The fastest arbor in a clock's train carries the escape wheel and makes 144 turns an hour, day and night. Friction here costs the pendulum its swing. Levels are measured forward from the back plate's inner face; the front plate's is at 45 mm.

- Bushes in both plates: 0.9 mm bore, 3 mm long, flush with the inner faces. End play 0.2 to 0.5 mm.
- It is driven 12 to 1 by a 72-tooth wheel: normal module 0.5, 36° right-handed, profile shift -0.7, at 26 to 28 mm, centres 24.10 mm apart.
- The escape wheel's collet has a 3 mm bore, is 5.3 mm long, and starts at 29 mm against a shoulder.
- A swinging lever's 8 mm eye surrounds the arbor at 2 to 4 mm and moves 1.7 mm each way.
- Torque is 0.12 N·mm.

Fifty a year.

At 0.12 N·mm strength hardly matters; friction does. The pivots are therefore only 0.85 mm across, with rounded ends, and the shoulders behind them are bevelled down to 1.6 mm, so that end thrust rubs at a small radius. Shoulders 0.15 mm from each plate give 0.3 mm of end play.

A ratio of 12 asks for six leaves, left-handed at 36°. They are cut from the solid, 4 mm long, and overlap the wheel by 1 mm at each side. A profile shift of +0.7 matches the wheel's. The tips are cut to 4.6 mm, which keeps the contact near the pitch circles.

The leaves end at 29 mm and form the collet's shoulder. Their root, 3.16 mm, is larger than the 3.03 mm seat and the 2.9 mm shaft, so the hob runs out freely. The shaft clears the lever's eye by 0.9 mm.

Tool steel O1 is turned, hobbed and hardened, and the pivots are ground last.

CAD program (FreeCAD, mm):

```python
"""Escape arbor."""

from math import acos, atan, cos, degrees, pi, radians, sin, tan
import FreeCAD as App
import Part
from FreeCAD import Vector

PLAY, TIGHT, SHAKE = 0.05, 0.03, 0.15  # running fit, press fit, endshake at each shoulder
LEAD_IN = 0.5


def polar(r, angle):
    return r * cos(radians(angle)), r * sin(radians(angle))


GAP = 45

# Escape pinion: the module is the normal one, and a positive helix is right-handed
MODULE, TEETH, WIDTH, SHIFT, HELIX, TIP = 0.5, 6, 4, 0.7, -36, 4.6
BACKLASH = round(0.06 * MODULE, 2)
PITCH_R = MODULE * TEETH / 2 / cos(radians(HELIX))
ROOT_R = PITCH_R - MODULE * (1.25 - SHIFT)
PRESSURE = atan(tan(radians(20)) / cos(radians(HELIX)))
BASE_R = PITCH_R * cos(PRESSURE)


def half(r):
    """Half the angle that a tooth takes up at that radius."""
    slope = acos(BASE_R / r)
    on_pitch = (pi / 2 + 2 * SHIFT * tan(radians(20))) / TEETH - BACKLASH / MODULE / TEETH
    return degrees(on_pitch + tan(PRESSURE) - PRESSURE - tan(slope) + slope)


THIRD_AT = 26
ESCAPE_PINION_AT = THIRD_AT - 1
WHEEL_T = 2
BUSH_L = 3
PIVOT = 0.9
SHOULDER = 1.6
ARBOR = 3
FLANGE, RIVET = 3, 0.3  # wheel collets


def arbor():
    """An arbor between two thin pivots with round ends and bevelled shoulders."""
    pivot, shoulder, shaft, seat = (PIVOT - PLAY) / 2, SHOULDER / 2, (ARBOR - 0.1) / 2, (ARBOR + TIGHT) / 2
    corner, bevel = 0.3, SHAKE + 0.7
    inside = ESCAPE_PINION_AT + WIDTH / 2  # the step to the wheel seat is hidden in the pinion
    seat_end = ESCAPE_PINION_AT + WIDTH + FLANGE + WHEEL_T + RIVET
    bottom, top = -BUSH_L, GAP + BUSH_L
    side = Part.makePolygon([
        Vector(pivot, 0, bottom + corner),
        Vector(pivot, 0, SHAKE),
        Vector(shoulder, 0, SHAKE),
        Vector(shaft, 0, bevel),
        Vector(shaft, 0, inside),
        Vector(seat, 0, inside),
        Vector(seat, 0, seat_end),
        Vector(shaft, 0, seat_end + LEAD_IN),
        Vector(shaft, 0, GAP - bevel),
        Vector(shoulder, 0, GAP - SHAKE),
        Vector(pivot, 0, GAP - SHAKE),
        Vector(pivot, 0, top - corner),
    ])
    axis = Part.makePolygon([
        Vector(pivot - corner, 0, top),
        Vector(0, 0, top),
        Vector(0, 0, bottom),
        Vector(pivot - corner, 0, bottom),
    ])
    dx, dz = polar(corner, 45)
    top_round = Part.Arc(
        Vector(pivot, 0, top - corner),
        Vector(pivot - corner + dx, 0, top - corner + dz),
        Vector(pivot - corner, 0, top),
    ).toShape()
    bottom_round = Part.Arc(
        Vector(pivot - corner, 0, bottom),
        Vector(pivot - corner + dx, 0, bottom + corner - dz),
        Vector(pivot, 0, bottom + corner),
    ).toShape()
    profile = Part.Wire(side.Edges + [top_round] + axis.Edges + [bottom_round])
    return Part.Face(profile).revolve(Vector(0, 0, 0), Vector(0, 0, 1), 360)


def teeth(level):
    """A full gear with a tooth along +x at half its width."""
    tip, pitch = TIP / 2, 360 / TEETH
    flank = [(r, half(r)) for r in (BASE_R + (tip - BASE_R) * (k / 5) ** 1.5 for k in range(6))]
    foot, top = flank[0][1], flank[-1][1]
    twist = degrees(WIDTH * tan(radians(HELIX)) / PITCH_R)

    def point(r, angle):
        return Vector(*polar(r, angle - twist / 2), 0)

    edges = []
    for k in range(TEETH):
        mid = k * pitch
        rising = Part.BSplineCurve()
        rising.interpolate([point(r, mid - a) for r, a in flank])
        falling = Part.BSplineCurve()
        falling.interpolate([point(r, mid + a) for r, a in flank[::-1]])
        edges += [
            Part.LineSegment(point(ROOT_R, mid - foot), point(BASE_R, mid - foot)).toShape(),
            rising.toShape(),
            Part.Arc(point(tip, mid - top), point(tip, mid), point(tip, mid + top)).toShape(),
            falling.toShape(),
            Part.LineSegment(point(BASE_R, mid + foot), point(ROOT_R, mid + foot)).toShape(),
            Part.Arc(
                point(ROOT_R, mid + foot),
                point(ROOT_R, mid + pitch / 2),
                point(ROOT_R, mid + pitch - foot),
            ).toShape(),
        ]

    # The section climbs the axis and turns with the helix
    spine = Part.makePolygon([Vector(0, 0, 0), Vector(0, 0, WIDTH)])
    helix = Part.makeHelix(WIDTH * 360 / abs(twist), WIDTH, 1, 0, twist < 0)
    sweep = Part.BRepOffsetAPI.MakePipeShell(spine)
    sweep.setAuxiliarySpine(Part.Wire(helix.Edges), True, 0)
    sweep.add(Part.Wire(edges), False, False)
    sweep.build()
    sweep.makeSolid()
    return sweep.shape().translated(Vector(0, 0, level))


result = arbor().fuse(teeth(ESCAPE_PINION_AT))
Part.show(result)
```
